This ring joins a robot's forearm to its wrist reducer and encloses two pairs of spur gears in oil. Measure from its rear face, on the roll axis.

- Behind: a flat plate of 230 mm diameter, with six M6 screws, the first at 0 degrees, and two 8 mm dowels, at 30 and 210 degrees, on a 207 mm circle. Angles run from the robot's right, upward. The plate's O-ring groove lies between 188 and 193.6 mm diameter.
- Twelve M10 on the same circle, the first at 15 degrees, run right through into the forearm.
- From 0 to 50: two 84 mm wheels on the axis, and 54 mm pinions 63 to each side and 16 up.
- From 50: each pinion shaft's front bearing, 40 by 12, with a spring washer 1.9 high.
- Reducer: flange face at 95, spigot 154 reaching back 25, twelve M8 on 172, the first at 15 degrees; its 44 mm input shaft passes to the wheels. It is open behind and shares the gears' oil.
- Oil must be filled and drained with the wrist level.
- A zero gauge's bracket sits on top, its foot 96 above the axis, by two M6 that are 16 apart and 88 from the rear face.
- Loads: 3.1 kN m peak torque, 2.1 kN m bending at rest. 1,500 a year.

The neighbours set a short, thick ring with a wall across it, open at both ends. Both hollows draw straight out, so it is cast in ductile iron without a core, then turned at both ends.

The cross wall carries the pinions' front bearings. Behind each bearing and its spring about 5 mm of iron remains before the reducer's 154 mm seat. A 50 mm bore lets the input shaft through.

The gear room is cast to a radius of about 86. Only the pinions need more, so two 56 mm pockets are milled into the rim, and about 5 mm is left to the nearest long screw. The rim stays thick because the screws pass through it. Twelve M10 at about 50 kN hold 12 × 50 × 0.12 × 0.1035 = 7.5 kN m by friction, over twice the peak torque.

M12 x 1.5 oil ports lie at top and bottom, and a milled flat takes the gauge's bracket.

The reducer's seat reaches 77 below the axis and the 50 mm bore only 25, so with the wrist level the bore alone would leave oil up to 52 mm deep in front of the cross wall. An 8 mm hole through this wall, 70 straight below the axis, drains it into the gear room and so to the lower port. The hole's lower edge is 74 below the axis, so at most 3 mm stays.

The part in CadQuery (millimetres):

```python
"""Wrist housing. The origin is where the wrist's axes meet; y is the roll axis, axis 4, and the housing's rear face lies at y = -405."""

import math
import cadquery as cq

PITCH = {6: 1, 8: 1.25}  # ISO 261
CLEAR = {10: 11}  # ISO 273
BEARING_D, BEARING_WIDTH = 40, 12  # 6203
FIT_H7 = 0.012  # mean play of the ball bearings' outer rings, which slide in by hand
STOCK = 4

FOREARM_L = 1220
REDUCER_D, REDUCER_SPIGOT, REDUCER_FLANGE_AT = 188, 154, 25  # axes 4 and 5
REDUCER_PCD, REDUCER_COUNT = 172, 12

HOLDER_W = 30
HOLDER_PITCH = 16
OIL_PLUG = 12

NOSE_FACE = 790
NOSE_R = 115
NOSE_PCD = 207
SHAFT_X, SHAFT_UP = 63, 16  # the two long shafts, from axis 4
PLATE_BACK = NOSE_FACE - FOREARM_L
PLATE_FRONT, GEAR_ROOM_END, HOUSING_FACE = PLATE_BACK + 25, PLATE_BACK + 75, PLATE_BACK + 120
WAVE_H = 1.9
HOLDER_Y, HOLDER_Z = HOUSING_FACE - 7, REDUCER_D / 2 + 2  # the holder's foot
POINT = math.tan(math.radians(20))  # drill point


def ahead(y):
    """A workplane that looks ahead along the roll axis; its local y points down."""
    return cq.Workplane(cq.Plane((0, y, 0), (1, 0, 0), (0, 1, 0)))


def turned(points):
    """Revolves (radius, depth) about the hole's axis."""
    return cq.Workplane("XZ").polyline(points).close().revolve(360, (0, 0, 0), (0, 1, 0)).val()


def tapped(d, depth):
    r, pitch = d / 2, PITCH[d]
    core, end = r - pitch / 2, depth + 2 * pitch
    return turned([(0, 0), (r, 0), (r, depth), (core, depth), (core, end), (0, end + core * POINT)])


def reamed(d, depth):
    r = d / 2
    return turned([(0, 0), (r, 0), (r, depth), (r - 0.1, depth), (r - 0.1, depth + 1), (0, depth + 1 + (r - 0.1) * POINT)])


def bored(d, depth):
    """A bore with a lead-in at its mouth."""
    r = d / 2
    return turned([(0, 0), (r + 0.4, 0), (r, 0.4), (r, depth), (0, depth)])


def placed(tool, points):
    return points.eachpoint(lambda place: tool.moved(place), True)


# the gear room widens towards the rear face
room_r = 86
room_mouth_r = room_r + 2 * (GEAR_ROOM_END - PLATE_FRONT) / (GEAR_ROOM_END - PLATE_FRONT + STOCK)
spigot_r = REDUCER_SPIGOT / 2
spigot_floor = HOUSING_FACE - REDUCER_FLANGE_AT - 1

housing = (
    cq.Workplane("XY")
    .polyline([
        (25, GEAR_ROOM_END),
        (room_r, GEAR_ROOM_END),
        (room_mouth_r, PLATE_FRONT),
        (NOSE_R - 1, PLATE_FRONT),
        (NOSE_R, PLATE_FRONT + 1),
        (NOSE_R, HOUSING_FACE - 1),
        (NOSE_R - 1, HOUSING_FACE),
        (spigot_r + 0.5, HOUSING_FACE),
        (spigot_r, HOUSING_FACE - 0.5),
        (spigot_r, spigot_floor),
        (25, spigot_floor),
    ])
    .close()
    .revolve(360, (0, 0, 0), (0, 1, 0))
)
housing = housing.edges("%CIRCLE").filter(lambda e: abs(e.radius() - room_r) < 0.01).fillet(4)

# pinions and bearings
shafts_at = [(s * SHAFT_X, -SHAFT_UP) for s in (-1, 1)]
housing = housing.cut(ahead(PLATE_FRONT).pushPoints(shafts_at).circle(56 / 2).extrude(GEAR_ROOM_END - PLATE_FRONT))
housing = housing.cut(placed(bored(BEARING_D + FIT_H7, BEARING_WIDTH + WAVE_H), ahead(GEAR_ROOM_END).pushPoints(shafts_at)))

# oil way, through the cross wall; it drains the reducer's side into the gear room
housing = housing.cut(
    ahead(GEAR_ROOM_END).center(0, 70).circle(8 / 2).extrude(HOUSING_FACE - REDUCER_FLANGE_AT - GEAR_ROOM_END)
)

# plate screws and pins
housing = housing.cut(placed(tapped(6, 14), ahead(PLATE_FRONT).polarArray(NOSE_PCD / 2, 0, 360, 6)))
housing = housing.cut(placed(reamed(8, 11), ahead(PLATE_FRONT).polarArray(NOSE_PCD / 2, -30, 360, 2)))

# the reducer's case screws and the bolts
face = cq.Workplane("XZ", origin=(0, HOUSING_FACE, 0))
housing = housing.cut(
    placed(tapped(8, 15), face.polarArray(REDUCER_PCD / 2, 180 / REDUCER_COUNT, 360, REDUCER_COUNT))
)
housing = housing.cut(
    face.polarArray(NOSE_PCD / 2, 15, 360, 12).circle(CLEAR[10] / 2).extrude(HOUSING_FACE - PLATE_FRONT + 0.5)
)

# holder pad and its screws
housing = housing.cut(
    cq.Workplane("XY", origin=(0, HOLDER_Y + 8, HOLDER_Z))
    .rect(HOLDER_W + 4, 42)
    .extrude(NOSE_R - HOLDER_Z + 0.5)
    .edges("|Z")
    .fillet(10)
)
holder = cq.Workplane(cq.Plane((0, HOLDER_Y, HOLDER_Z), (1, 0, 0), (0, 0, -1)))
housing = housing.cut(placed(tapped(6, 12), holder.pushPoints([(-HOLDER_PITCH / 2, 0), (HOLDER_PITCH / 2, 0)])))

# a filling plug's seat and thread above the gear room, and a drain plug's below it
for up in (1, -1):
    port = cq.Workplane(cq.Plane((0, PLATE_FRONT + 28, up * NOSE_R), (1, 0, 0), (0, 0, -up)))
    housing = housing.cut(port.circle(20 / 2).extrude(3))
    housing = housing.cut(port.circle(OIL_PLUG / 2).extrude(3 + 30))

result = housing
```
